The front of a robotic mower rests on two swivelling casters, and this is the upright pin on which one of them turns. Heights count from the top of the caster's fork. The fork, of glass-filled nylon (PA6-GF30), has a 7.77 mm hole, 10 mm deep, to hold the pin for good. Two flanged plain bushes of 8 mm bore guide it in the chassis: the lower one starts at 3 mm, the upper one ends at 39 mm. When the mower is lifted, the caster must drop 5 mm and then hang. A magnet, 6 mm across and 3 mm high, belongs on the pin's upper end, with its top at 52 mm under a sensor; a cap closes the space at 52.5 mm. Hitting a kerb can push the wheel back with 260 N, 49 mm below the fork's top. The lower end lives in wet grass. Plan for 30,000 a year.

The kerb sets the strength. At the lower bush the moment is 260 N × 52 mm = 13.5 N m, and a 7.85 mm round sees about 285 MPa. Soft 304 would bend, so the wire is drawn to at least 350 MPa proof stress.

At 30,000 a year, cold heading makes all but the knurl, which is rolled, and the clip's groove, which is turned afterwards, with hardly any waste. It upsets a collar 13 mm across and 3 mm high, which rests on the fork and takes the mower's weight from the lower bush's flange. Turning it would mean cutting most of a 13 mm bar away.

Below the collar, 10 mm is pressed into the fork. A plain end of 7.85 mm would have just 0.08 mm of interference and could work loose, because nylon creeps under the squeeze and swells in the wet. So this end has a straight knurl, rolled to 8.1 mm over its crests, which bite about 0.16 mm into the hole's wall. Its grooves leave a core of 7.5 mm, which sees at most 260 N × 49 mm = 12.7 N m, or about 308 MPa, still within the wire's 350 MPa. Above the collar, a 7 mm groove starts at 44 mm, so its clip meets the upper bush after 5 mm of drop. The pin ends at 49 mm, flat, for the magnet to be glued on.

CAD program (build123d, mm):

```python
"""Caster spindle."""

from build123d import *

FORK_TOP = 86
SPINDLE_D = 7.85
CASTER_DROP = 5
SPINDLE_ROOT = 10
KNURL_D = 8.1  # over the crests, for a hole of 7.77
KNURL_DEPTH = 0.3
KNURL_COUNT = 36
SPINDLE_COLLAR = 3
SPINDLE_LENGTH = 49
CASTER_TOWER_TOP = 124
BUSH_FLANGE = 1


def section(points):
    """A closed (radius, z) outline, to be revolved about z."""
    return Face(Wire.make_polygon([(r, 0, z) for r, z in points]))


SPINDLE_GROOVE = CASTER_TOWER_TOP + BUSH_FLANGE + CASTER_DROP - FORK_TOP
SPINDLE_CLIP = (7, SPINDLE_GROOVE, SPINDLE_GROOVE + 0.95)
SPINDLE_PROFILE = [(0, -SPINDLE_ROOT), (SPINDLE_D / 2 - 0.5, -SPINDLE_ROOT), (KNURL_D / 2, 1 - SPINDLE_ROOT), (KNURL_D / 2, -1.2), (SPINDLE_D / 2, -1.1), (SPINDLE_D / 2, 0), (6.5, 0), (6.5, SPINDLE_COLLAR), (SPINDLE_D / 2, SPINDLE_COLLAR),
                   (SPINDLE_D / 2, SPINDLE_LENGTH - 0.5), (SPINDLE_D / 2 - 0.5, SPINDLE_LENGTH), (0, SPINDLE_LENGTH)]
profile = SPINDLE_PROFILE
groove = SPINDLE_CLIP

d, start, end = groove
with BuildPart() as pin:
    revolve(section(profile))
    revolve(section([(d / 2, start), (d, start), (d, end), (d / 2, end)]), mode=Mode.SUBTRACT)
    with BuildSketch(Plane.XY.offset(-SPINDLE_ROOT)):  # grooves of the straight knurl, which end 1 mm under the collar
        with PolarLocations(KNURL_D / 2, KNURL_COUNT, 180 / KNURL_COUNT):
            Polygon((-KNURL_DEPTH, 0), (0.05, -KNURL_DEPTH - 0.05), (0.05, KNURL_DEPTH + 0.05), align=None)
    extrude(amount=SPINDLE_ROOT - 1, mode=Mode.SUBTRACT)

result = pin.part
```
